Overflow hoses and a hose duct in a blood analyser end in the air above its steel floor, and a tray beneath them must catch what falls, up to the 120 mL of one burst collecting chamber. From the foot of the bulkhead, with x forward and y to the right of the cabinet's middle, the hoses end at x = 74, y = -14 and 96, 22 mm above the floor, and the duct's mouth spans y = 0 to 80 at x = 8, its underside 20 mm up. A compressor limits x to 96 and a post limits y to -45 on the left. The liquids are saline, blood, lysing reagent and bleach, and 300 trays are needed a year.

Polypropylene stands all four liquids. At 300 a year a vacuum-formed tray needs only a simple male tool, so I form it from 2 mm sheet, which thins to about 1.5 mm.

The rim measures 80 x 150 mm and lies from x = 4 to 84 and y = -35 to 115. Both hoses and the whole width of the duct end inside it. At 16 mm high, and on 1 mm of tape, it stays 3 mm below the duct.

Inside, about 75 x 145 mm on average and 14.5 mm deep, it holds roughly 150 mL, more than the chamber's 120.

The walls slope by 8 degrees so that the tray leaves its tool. Corners have a 12 mm radius and the bottom edge 5 mm, which limits thinning and makes wiping easy. Loose on the floor, it could slide 12 mm forward to the compressor, and after 4 mm the duct would drip behind its rim. Two strips of double-sided tape for polypropylene, 20 x 100 mm and 1 mm thick, therefore hold its bottom to the floor. It is pressed down with its rim 12 mm behind the compressor.

The part in CadQuery (millimetres):

```python
"""Drip tray, upside down. The origin is the middle of its rim, which stands at x = 44, y = 40 and 17 mm above the floor, on 1 mm of tape."""

import cadquery as cq


def tray_form(inset):
    """The drip tray upside down, as it is formed over its tool."""
    outline = (
        cq.Sketch()
        .rect(80 - 2 * inset, 150 - 2 * inset)
        .vertices()
        .fillet(12 - inset)
    )
    return (
        cq.Workplane("XY")
        .placeSketch(outline)
        .extrude(16 - inset, taper=8)
        .faces(">Z")
        .edges()
        .fillet(5 - inset)
    )


tray = tray_form(0).cut(tray_form(1.5))

result = tray
```
